A shop camera of about 1 kg is mounted on this plate, on a counter or under a ceiling. Datum: plate centre on the mounting surface, z toward the camera, y to its back; mm.
- Two M4 screws at (0, ±41.75) into counter or switch box.
- Camera underside at z 3.5, on four 16 mm pads 1.5 high, radius 61, from 45°. Magnets sit just above the pads and must not cling.
- Four self-clinching keyhole studs, 5.4 body, radius 55.5, at 0, 90, 180, 280°; the camera slides 5 forward on them.
- An M3 lock screw comes from the back at x 20, z 10, through a wall whose front face is at y 62. The slot in the camera's floor there spans x 14.5 to 25.5 and y 53 to 62.
- The power plug's bay, 13 wide at x -20, is open downward; its lead must reach the switch box.
- The camera's receiving coil for wireless power, 66 to 88 across, lies centred from z 5.7 up; the plate must not form a closed ring under it.
- 50 N down or along the plate at the camera; 2,000 a year.
- Hidden under a base 147 across.

Steel would be drawn to the magnets and make the camera hard to slide, so the plate is 2 mm aluminium. Laser and brake need no tool of their own at this volume.

The pads reach from radius 53 to 69, which asks for a ring out to 70. Its bore of 94 lets the lead through to the switch box and still keeps the studs' centres 8.5 mm from the edge. The box screws lie inside that bore, so two tabs 20 mm wide reach in to them; their holes are countersunk to keep the heads under the camera. A 13 mm slit at x -20 continues the plug's bay and opens the ring, which would otherwise be a shorted turn for the coil.

For the lock screw a 10 mm tab is folded up, with its back face at y 62 and its top at z 15.5. A clinched nut in a 4.2 mm hole gives it a thread. The holes of all clinched parts are reamed after cutting, and tumbling breaks the edges.

CAD program (CadQuery, mm):

```python
"""Wall plate."""

import cadquery as cq
from math import cos, radians, sin

FOOT_H = 1.5
JACK_AT = (-20, 62)
PLUG_BAY_W = 13
STUD_R, STUD_ANGLES = 55.5, (0, 90, 180, 280)  # one is off the pattern, so that it fits one way
STUD_D = 5.4
PLATE_D, PLATE_BORE, PLATE_T, PLATE_ROUND = 140, 94, 2, 2
BOX_PITCH, BOX_HOLE_D, BOX_SINK_D, BOX_TAB = 83.5, 4.5, 7.5, (20, 6)  # JIS C 8340 switch box; the tab's width and its edge round the screw
LOCK_X, LOCK_Y, LOCK_Z, LOCK_W, LOCK_TOP = 20, 62, 6.5, 10, 12  # the tab stands in the slot of the camera's floor, and a screw from the back locks them; LOCK_Z and LOCK_TOP count from the camera's underside
PLATE_Z = -FOOT_H - PLATE_T
CLINCH_D = 4.2


def polar(r, angle):
    return r * cos(radians(angle)), r * sin(radians(angle))


def bolt_circle(r, count, first=0):
    return [polar(r, first + 360 * k / count) for k in range(count)]


STUDS, BOX_SCREWS = [polar(STUD_R, angle) for angle in STUD_ANGLES], bolt_circle(BOX_PITCH / 2, 2, 90)

t, top = PLATE_T, LOCK_TOP - PLATE_Z
root, reach = LOCK_Y - 2 * t, BOX_PITCH / 2 - BOX_TAB[1]

box_tabs = (
    cq.Workplane("XY")
    .rarray(1, reach + PLATE_BORE / 2, 1, 2)
    .rect(BOX_TAB[0], PLATE_BORE / 2 - reach)
    .extrude(t)
)
# The slit lies under the plug's bay.
slit = cq.Workplane("XY").center(JACK_AT[0], PLATE_D / 2).rect(PLUG_BAY_W, PLATE_D).extrude(t)
notch = cq.Workplane("XY").center(LOCK_X, root + PLATE_D / 2).rect(LOCK_W + 2 * t, PLATE_D).extrude(t)

plate = (
    cq.Workplane("XY")
    .circle(PLATE_D / 2)
    .circle(PLATE_BORE / 2)
    .extrude(t)
    .union(box_tabs)
    .cut(slit)
    .cut(notch)
    .edges("|Z")
    .filter(lambda e: abs(abs(e.Center().y) - reach) < 0.01 or e.Center().y > root + 1)
    .fillet(PLATE_ROUND)
    .faces(">Z")
    .workplane(origin=(0, 0, t))
    .pushPoints(STUDS)
    .hole(STUD_D)
    .pushPoints(BOX_SCREWS)
    .cskHole(BOX_HOLE_D, BOX_SINK_D, 90)
)

# the lock's tab
c = cos(radians(45))
lock_tab = (
    cq.Workplane("YZ", origin=(LOCK_X, 0, 0))
    .moveTo(root, 0)
    .threePointArc((root + 2 * t * c, 2 * t * (1 - c)), (LOCK_Y, 2 * t))
    .lineTo(LOCK_Y, top)
    .lineTo(LOCK_Y - t, top)
    .lineTo(LOCK_Y - t, 2 * t)
    .threePointArc((root + t * c, 2 * t - t * c), (root, t))
    .close()
    .extrude(LOCK_W / 2, both=True)
    .edges("|Y and >Z")
    .fillet(PLATE_ROUND)
)
clinch_hole = (
    cq.Workplane("XZ", origin=(LOCK_X, LOCK_Y, LOCK_Z - PLATE_Z))
    .circle(CLINCH_D / 2)
    .extrude(t)
)

result = plate.union(lock_tab).cut(clinch_hole)
```
